Close the gearcase of a robot's right wheel. The case is also the suspension arm and swings 20°.

Datum: motor shaft at the case's outer face; x forward, y down, z inward. The open face is at z = 15.6, its outline a taut band round (-1, 0) and (48.1, 0), radius 16.3, and (-15.9, 12), radius 4.3; its wall is 1.7 thick. Bosses for 2.2 screws: (38.6, ±13.4), (-10, -2).

Two 2 mm gear pins end at z = 16.5, x = 15.5 and 31; their gears end at z = 9.8 and 15. The axle's gear, 27.8 across, also ends at z = 15. The 4.5 mm axle at x = 48.1 ends at z = 19, turns at 90 rpm and loads you with up to 35 N. The 3 mm pivot pin at (-15.9, 12) runs on to a fixed wall, which stands at z = 21.08 at the pin and leans 1° toward you as it rises.

A tension spring hooks on at (-8, -28), z = 12, and pulls forward with 10.7 N. At (-8, -30), z = 19, something must push a switch when the arm drops. Hair and dust get in. 50,000 a year.

Axle and pivot both turn against this piece, so it is moulded in acetal and needs no bushes. At the axle, 35 N on 4.5 × 2.3 mm is 3.4 MPa, fine at 90 rpm.

It is a 2 mm plate with a 1 mm spigot that locates in the case. A boss reaches down to z = 10 and steadies the first gear's pin. The second pin enters a slot with 0.25 of play each way along the arm, so the two mouldings need not agree in pitch. The pivot boss ends 0.28 short of the wall at the pin, and 0.22 at its upper edge, as the wall leans.

The spring's lug is 4 mm thick and 7.5 long. Its root sees 10.7 × 3.6 = 39 N mm, or 6 MPa. A 0.9 barb behind it keeps the loop from walking off as the arm swings; a small slide in the mould forms the neck. From the pivot a rib, 1.8 wide and 2 high, runs up to the switch's striker and carries the spring's pull back.

CAD program (FreeCAD, mm):

```python
"""Right gear cover. It is drawn as the left one, with y up, and mirrored at the end, so that y points down."""

import math
import FreeCAD as App
import Part
from FreeCAD import Vector

WALL = 2
DRAFT = 1
SMALL_CLEAR = 2.5
TRACK = 224
WHEEL_D = 66
WHEEL_W = 16
AXLE_Z = WHEEL_D / 2
WHEEL_STAGES = [(0.5, 13, 49), (0.5, 13, 49), (0.6, 12, 45)]
SPAN = [m * (a + b) / 2 for m, a, b in WHEEL_STAGES]
GEAR_U = [0, SPAN[0], SPAN[0] + SPAN[1], sum(SPAN)]  # motor, two pins, axle
ARM_X = TRACK / 2 - WHEEL_W / 2 - 1.5  # outer face of the gearcase
ARM_HALF, ARM_DEEP = 16.3, 15.6
PIVOT_Y = 64
PIVOT_Z = 21
PIVOT_D = 3
PIVOT_R = 4.3
PIVOT = (GEAR_U[3] - PIVOT_Y, PIVOT_Z - AXLE_Z)  # in the gearcase
ARM_SCREWS = [(38.6, 13.4), (38.6, -13.4), (-10, 2)]
LUG, STRIKER = (-8, 28), (-8, 30)
LUG_D, LUG_L, LUG_BARB, LUG_BARB_W, LUG_NECK = 4, 7.5, 0.9, 2, 4.2  # the spring's loop lies on the neck, behind a barb
WELL_X = 81.3
PIN_FLOAT = 0.25  # of the second gear's pin in the cover, each way along the arm
AXLE_SEAT_D = 4.5
SIDES = (1, -1)


def polar(radius, degrees, about=(0, 0)):
    return Vector(about[0] + radius * math.cos(math.radians(degrees)), about[1] + radius * math.sin(math.radians(degrees)), 0)


def moved(points, by):
    return [(x + by[0], y + by[1]) for x, y in points]


def outline(points):
    """A polygon of (point, radius), with each corner rounded to its radius."""
    corners = []
    for k, (p, r) in enumerate(points):
        if r:
            a = (points[k - 1][0] - p).normalize()
            b = (points[(k + 1) % len(points)][0] - p).normalize()
            half = a.getAngle(b) / 2
            reach = r / math.tan(half)
            middle = p + (a + b).normalize() * (r / math.sin(half) - r)
            corners.append((p + a * reach, middle, p + b * reach))
        else:
            corners.append((p, None, p))
    edges = []
    for (start, middle, end), following in zip(corners, corners[1:] + corners[:1]):
        if middle is not None:
            edges.append(Part.Arc(start, middle, end).toShape())
        edges.append(Part.LineSegment(end, following[0]).toShape())
    return Part.Face(Part.Wire(edges))


def wrap(*circles, grow=0):
    """A taut band round circles (x, y, radius), given anticlockwise."""
    circles = [(x, y, r + grow) for x, y, r in circles]
    pairs = list(zip(circles, circles[1:] + circles[:1]))
    normals = [math.degrees(math.atan2(b[1] - a[1], b[0] - a[0]) - math.acos((a[2] - b[2]) / math.dist(a[:2], b[:2]))) for a, b in pairs]
    edges = []
    for k, (a, b) in enumerate(pairs):
        start, sweep = normals[k - 1], (normals[k] - normals[k - 1]) % 360
        edges += [Part.Arc(*[polar(a[2], start + sweep * t, a) for t in (0, 0.5, 1)]).toShape(),
                  Part.LineSegment(polar(a[2], normals[k], a), polar(b[2], normals[k], b)).toShape()]
    return Part.Face(Part.Wire(edges))


def beside(p, a, b, by):
    """The corner p, between the directions a and b, shifted to their left."""
    return p + Vector(-a.y - b.y, a.x + b.x, 0) * (by / (1 + a.dot(b)))


def band(path, width, r):
    """A strip of one width along a path, with its bends rounded to r on the centre line."""
    path = [Vector(x, y, 0) for x, y in path]
    ways = [(b - a).normalize() for a, b in zip(path, path[1:])]
    sides = {1: [], -1: []}
    for p, a, b in zip(path, ways[:1] + ways, ways + ways[-1:]):
        turn = a.cross(b).z
        for s in SIDES:
            bend = r - s * math.copysign(width / 2, turn) if abs(turn) > 1e-6 else 0
            sides[s].append((beside(p, a, b, s * width / 2), bend))
    return outline(sides[-1] + sides[1][::-1])


def prism(face, start, end):
    return face.translated(Vector(0, 0, start)).extrude(Vector(0, 0, end - start))


def disc(d, at, start, end, draft=DRAFT):
    """A round post from start to end, narrowing by draft."""
    base, way, height = Vector(at[0], at[1], start), Vector(0, 0, end - start), abs(end - start)
    if not draft:
        return Part.makeCylinder(d / 2, height, base, way)
    return Part.makeCone(d / 2, d / 2 - height * math.tan(math.radians(draft)), height, base, way)


def drafted(points, start, end, draft=DRAFT):
    """An anticlockwise polygon, lying at start, extruded to end and narrowing by draft."""
    foot = [Vector(x, y, start) for x, y in points]
    ways = [(b - a).normalize() for a, b in zip(foot, foot[1:] + foot[:1])]
    inset = abs(end - start) * math.tan(math.radians(draft))
    top = [beside(p, ways[k - 1], ways[k], inset) + Vector(0, 0, end - start) for k, p in enumerate(foot)]
    return Part.makeLoft([Part.makePolygon(foot + foot[:1]), Part.makePolygon(top + top[:1])], True, True)


def arm_outline(grow=0):
    return wrap((*PIVOT, PIVOT_R), (GEAR_U[3], 0, ARM_HALF), (-1, 0, ARM_HALF), grow=grow)


ARM_PINS = [(GEAR_U[1], 0), (GEAR_U[2], 0)]
ARM_AXLE = (GEAR_U[3], 0)


def make_left_gear_cover():
    outside = ARM_DEEP + WALL
    back, neck, tip = LUG[0] - LUG_D / 2, ARM_DEEP - LUG_NECK, ARM_DEEP - LUG_L
    barb = [(LUG[0], neck), (back - LUG_BARB, neck), (back - LUG_BARB, neck - 1), (back + 0.5, tip), (LUG[0], tip)]
    barb = [Vector(x, LUG[1] - LUG_BARB_W / 2, z) for x, z in barb]

    spigot = prism(arm_outline(-1.85), ARM_DEEP - 1, ARM_DEEP)
    spigot = spigot.cut(prism(arm_outline(-3), ARM_DEEP - 1, ARM_DEEP))
    spigot = spigot.common(Part.makeBox(39, 40, 1, Vector(-6, -20, ARM_DEEP - 1)))

    cover = prism(arm_outline(), ARM_DEEP, outside).multiFuse([
        prism(wrap((LUG[0] + 4, 8, 8), (*STRIKER, 3)), ARM_DEEP, outside),
        spigot,
        disc(LUG_D, LUG, ARM_DEEP, tip),
        Part.Face(Part.makePolygon(barb + barb[:1])).extrude(Vector(0, LUG_BARB_W, 0)),
        disc(5, STRIKER, outside, outside + 2.5, 0),
        prism(band([PIVOT, (-13.8, 2), (-9, 12), STRIKER], 1.8, 6), outside, outside + 2),  # leads the spring's pull to the pivot
        drafted(moved([(-3, -12.6), (5, -11.2), (1, -1), (-1.5, -1)], LUG), ARM_DEEP, ARM_DEEP - 2.5),  # stiffens the spring's lug
        disc(7, PIVOT, outside, ARM_X - WELL_X - 0.4),
        disc(5, ARM_PINS[0], ARM_DEEP, 10),
        disc(5, ARM_PINS[1], ARM_DEEP, 15.2, 0),
        disc(9, ARM_AXLE, outside, outside + 1.5, 0),
    ]).removeSplitter()

    x, y = ARM_PINS[1]
    pockets = [
        disc(2.16, ARM_PINS[0], 10, 16.6, 0.6),
        prism(wrap((x - PIN_FLOAT, y, 2.03 / 2), (x + PIN_FLOAT, y, 2.03 / 2)), 15.2, 16.6),  # a slot: this pin stands deep in the case, and only keeps the cover from turning
        disc(AXLE_SEAT_D + 0.08, ARM_AXLE, ARM_DEEP, outside + 1.5, 0),
        disc(AXLE_SEAT_D + 1.2, ARM_AXLE, ARM_DEEP, ARM_DEEP + 0.7, 35),
        *[disc(SMALL_CLEAR, at, ARM_DEEP, outside, 0) for at in ARM_SCREWS],
        disc(PIVOT_D + 0.1, PIVOT, ARM_DEEP, 22, 0),
        disc(PIVOT_D + 0.9, PIVOT, ARM_DEEP, outside + 0.4),
    ]
    for pocket in pockets:
        cover = cover.cut(pocket)
    return cover.removeSplitter()


piece = make_left_gear_cover()

result = piece.mirror(Vector(0, 0, 0), Vector(0, 1, 0))
Part.show(result)
```
